We need the cover of a 90 mm racing quadcopter, which also holds its camera. Heights run from its flat underside; the origin is the frame's centre, front toward −y.

It sits on a plate and is held at (±23.5, 0) and (0, 23.5) mm by three metal collars. Each has a 3 mm barrel 1.45 mm long and a 4.2 mm flange above, under a 3.5 mm screw head. The collars must stay in the cover when it is lifted.

The camera is 14 x 14 x 8 mm with an M8 lens 8 mm long. Its middle is at y = −6.5, 1.7 mm up, and it looks 20° upward. It enters from below and hangs 6.2 mm below the underside, through a window in the plate. A shelf of the plate then lies under the lens and blocks its way out.

Propellers 50.8 mm across turn about (±31.8, ±31.8) mm; stay clear of them in plan. Boards below need air, and a thin antenna lead must get out. Keep under 16 mm high. The craft, about 95 g, often lands on this part. Volume is 1,000 a year, and a mould is too expensive.

Without a mould, I sinter the canopy from PA12 powder. It is tough, and the powder supports the camera pocket during the build.

The shape is a dome 13 mm high that falls to three lobes, with flanks hollowed to stay about 2 mm outside the propellers. Most walls are 1 to 1.4 mm thick. The lobes are solid from 20 mm out, where the collars sit.

Each collar hole is drilled to 2.9 mm for a press fit on the 3 mm barrel. A 4.5 mm recess above it leaves a 1.5 mm floor, which the flange nips by 0.05 mm.

Two jaws take the camera's front corners. From each, a clasp 1.2 to 1.5 mm thick above its mouth runs along the side and round the back, and is spread 0.2 mm by the camera. A chamfered mouth leads it in. The front is cut off as an arch about 1 mm ahead of the lens's lower edge.

Eight vents 2.4 mm wide pass air, and a 3.2 mm square hole passes the antenna. Roof landings need a test.

The part in CadQuery (millimetres):

```python
"""Canopy."""

import math
import cadquery as cq

standoff_offset = 23.5
standoff_angles = (0, 90, 180)
camera_w = 14
camera_depth = 8  # without the lens
camera_tilt = 20
camera_middle = (0, -6.5, 1.7)  # in the canopy; the lens ends just inside the arch, and the camera's lowest edge hangs 6.2 below the underside
camera_play = 0.2
canopy_rows = [
    (0.6, -28, (4.9, -25), (7.2, -19), (12, -12), (21, -6), (30.5, -4), (35, 0), (30.5, 4), (21, 6.1), (12.3, 12.3), (6.1, 21), (4, 30.5), 35),
    (1.9, -27.7, (4.9, -24.8), (7.2, -18.8), (11.7, -11.8), (19.8, -6.1), (27.2, -3.6), (30.6, 0), (27.2, 3.8), (19.9, 6.3), (12.1, 12.1), (6.3, 19.9), (3.8, 27.2), 30.6),
    (3.6, -27.2, (4.8, -24.4), (7, -18.5), (11.2, -11.4), (17.3, -6.3), (22.3, -3.1), (24.6, 0), (22.3, 3.4), (17.5, 6.7), (11.6, 11.6), (6.7, 18.3), (3.5, 23), 25),
    (6, -26.4, (4.5, -23.6), (6.7, -18), (10, -10.9), (13.3, -6.5), (15.8, -3.2), (16.8, -0.1), (16, 3.1), (13.7, 6.6), (10.3, 11), (6.6, 16), (3.2, 19.5), 20.7),
    (8.5, -25, (3.9, -22.4), (6, -17.3), (8.3, -11), (10, -6.8), (11, -3.6), (11.2, -0.6), (10.8, 2.3), (9.7, 5.5), (7.9, 8.8), (5.4, 12.1), (2.7, 14.4), 15.2),
    (10.5, -22.6, (3, -20.5), (4.9, -16.2), (6.5, -11.2), (7.4, -7.4), (7.8, -4.6), (7.7, -2), (7.3, 0.4), (6.4, 2.7), (5.2, 5), (3.7, 7), (1.9, 8.3), 8.7),
    (12, -18.4, (1.9, -17.3), (3.3, -14.5), (4.3, -11.2), (4.8, -8.4), (5, -6.1), (4.8, -4.2), (4.4, -2.4), (3.8, -0.8), (3.1, 0.5), (2.2, 1.6), (1.1, 2.3), 2.6),
    (13, -12.6, (0.8, -12.2), (1.4, -11.1), (1.8, -9.8), (2, -8.6), (2, -7.6), (1.9, -6.7), (1.8, -5.9), (1.5, -5.2), (1.2, -4.6), (0.9, -4.2), (0.5, -3.9), -3.8),
]
canopy_inset = 1  # the room lies this much inside and below each contour but the top one
canopy_reach = 30.7  # to the ends of the three lobes
lobe_tip_w = 7
lobe_tip_r = 2
lobe_root = 20  # the lobes are solid from here out
arch_y = -20.5
arch_lean = 7
vent_w = 2.4
vent_r = 0.9
vents = (((5.1, -1.4), 90, 9.2), ((9.1, -1.2), 90, 9.6), ((13.1, -1.8), 90, 10), ((5.4, 13.4), 134, 10))  # middle, angle, length
vent_depth = 4
antenna_y = 6.2
antenna_w = 3.2
recess_d = 4.5
recess_floor = 1.5
pocket_wall = 1.2
pocket_lip = 1.8  # before and behind the camera
pocket_lead = 0.5
jaw_depth = 3
clasp_top = 3.5  # above the camera's middle, and below the vents
clasp_nip = 0.2  # the camera spreads each clasp by this much
collar_hole_d = 2.9  # in the canopy, drilled after printing for a press fit


def polar(radius, angle):
    return radius * math.cos(math.radians(angle)), radius * math.sin(math.radians(angle))


standoff_axes = [polar(standoff_offset, angle) for angle in standoff_angles]


def canopy_contour(row, inset):
    """The closed contour of one row, drawn in and lowered by inset."""
    height, nose, *side, tail = row
    points = [cq.Vector(*p) for p in ((0, nose), *side, (0, tail), *((-x, y) for x, y in reversed(side)))]
    ways = [(points[(i + 1) % len(points)] - points[i - 1]).normalized() for i in range(len(points))]
    moved = [p + cq.Vector(-way.y, way.x, -1) * inset + cq.Vector(0, 0, height) for p, way in zip(points, ways)]
    return cq.Wire.assembleEdges([cq.Edge.makeSpline(moved, periodic=True, parameters=list(range(len(moved) + 1)))])


def canopy_room():
    """The hollow of the canopy, with the camera's pocket standing in it."""
    height = canopy_rows[-1][0]
    lining = [canopy_contour(row, canopy_inset) for row in canopy_rows[:-1]]
    camera = cq.Plane(origin=camera_middle, xDir=(1, 0, 0), normal=(0, *polar(1, 90 - camera_tilt)))
    front, back = -camera_depth / 2, camera_depth / 2 + camera_play
    wide, narrow = (camera_w + camera_play) / 2, camera_w / 2 - clasp_nip
    inner, outer = wide - pocket_lip, wide + pocket_wall
    tilt = math.radians(camera_tilt)
    mouth_y = camera.origin.y - camera.origin.z * math.tan(tilt) + (front + back) / 2 / math.cos(tilt)
    # jaws, tied to the roof and the flanks
    jaws = (
        cq.Workplane(camera)
        .workplane(offset=-height)
        .polyline([
            (inner, front - pocket_wall),
            (inner + camera_w, front - pocket_wall),
            (inner + camera_w, front),
            (outer, front),
            (outer, front + jaw_depth),
            (inner, front + jaw_depth),
        ])
        .close()
        .extrude(2 * height)
        .mirror("YZ", union=True)
    )
    # clasps
    clasps = (
        cq.Workplane(camera)
        .workplane(offset=clasp_top)
        .moveTo(inner, front)
        .rect(outer - inner, back - front + pocket_wall, centered=False)
        .extrude(-height)
        .mirror("YZ", union=True)
    )
    # the camera's way up to its seat in the roof, and the lead-in at its mouth
    way_up = (
        cq.Workplane(camera)
        .workplane(offset=-camera_w / 2)
        .polyline([(wide, front), (wide, front + jaw_depth), (narrow, back), (-narrow, back), (-wide, front + jaw_depth), (-wide, front)])
        .close()
        .extrude(camera_w)
    )
    lead_in = (
        cq.Workplane(origin=(0, mouth_y, 0))
        .rect(2 * (narrow + pocket_lead), (back - front) / math.cos(tilt) + pocket_lead)
        .extrude(2 * pocket_lead, taper=45)
    )
    return (
        cq.Workplane(obj=cq.Solid.makeLoft(lining))
        .intersect(
            cq.Workplane(origin=(0, -2 * lobe_root, 0))
            .box(2 * lobe_root, 3 * lobe_root, 2 * height, centered=(True, False, True))
        )
        .cut(jaws.union(clasps))
        .union(way_up.union(lead_in))
    )


height = canopy_rows[-1][0] + 1
skin = [canopy_contour(row, 0) for row in canopy_rows]
dome = cq.Solid.makeLoft(skin)
rim = cq.Solid.extrudeLinear(skin[0], [], cq.Vector(0, 0, -canopy_rows[0][0]))  # upright rim
canopy = cq.Workplane(obj=dome).union(cq.Workplane(obj=rim)).cut(canopy_room())


def skin_point(x, y):
    """The point of the dome's skin above (x, y)."""
    low, high = canopy_rows[1][0], height
    for _ in range(20):
        middle = (low + high) / 2
        if dome.isInside(cq.Vector(x, y, middle)):
            low = middle
        else:
            high = middle
    return cq.Vector(x, y, low)


# blunt lobes, and the camera arch
behind_arch = (
    cq.Workplane(cq.Plane(origin=(0, arch_y, 0), xDir=(1, 0, 0), normal=(0, *polar(1, -arch_lean))))
    .rect(4 * canopy_reach, 4 * canopy_reach)
    .extrude(4 * canopy_reach)
)
plan = (
    cq.Workplane(origin=(0, 0, -height))
    .polygon(4, 2 * canopy_reach + lobe_tip_w)
    .extrude(2 * height)
    .intersect(cq.Workplane().box(2 * canopy_reach, 2 * canopy_reach, 4 * height))
    .edges("|Z")
    .fillet(lobe_tip_r)
    .intersect(behind_arch)
)

# vents, square to the skin
slots = cq.Workplane()
for (x, y), angle, length in vents:
    point = skin_point(x, y)
    normal = dome.facesIntersectedByLine(cq.Vector(x, y, height), cq.Vector(0, 0, -1))[0].normalAt(point)
    along = cq.Vector(*polar(1, angle))
    slots = slots.union(
        cq.Workplane(cq.Plane(origin=point, xDir=along - normal * along.dot(normal), normal=normal))
        .workplane(offset=-vent_depth)
        .placeSketch(cq.Sketch().rect(length, vent_w).vertices().fillet(vent_r))
        .extrude(2 * vent_depth)
    )
slots = slots.mirror("YZ", union=True)

# antenna hole, and recessed screw holes
antenna_hole = (
    cq.Workplane(origin=(0, antenna_y, 0))
    .box(antenna_w, antenna_w, 2 * height)
    .edges("|Z")
    .fillet(vent_r)
)
screw_holes = (
    cq.Workplane(origin=(0, 0, -height))
    .pushPoints(standoff_axes)
    .circle(collar_hole_d / 2)
    .extrude(2 * height)
)
recesses = (
    cq.Workplane(origin=(0, 0, recess_floor))
    .pushPoints(standoff_axes)
    .circle(recess_d / 2)
    .extrude(height)
)
plan = plan.cut(antenna_hole).cut(screw_holes).cut(recesses)

result = canopy.intersect(plan).cut(slots)
```
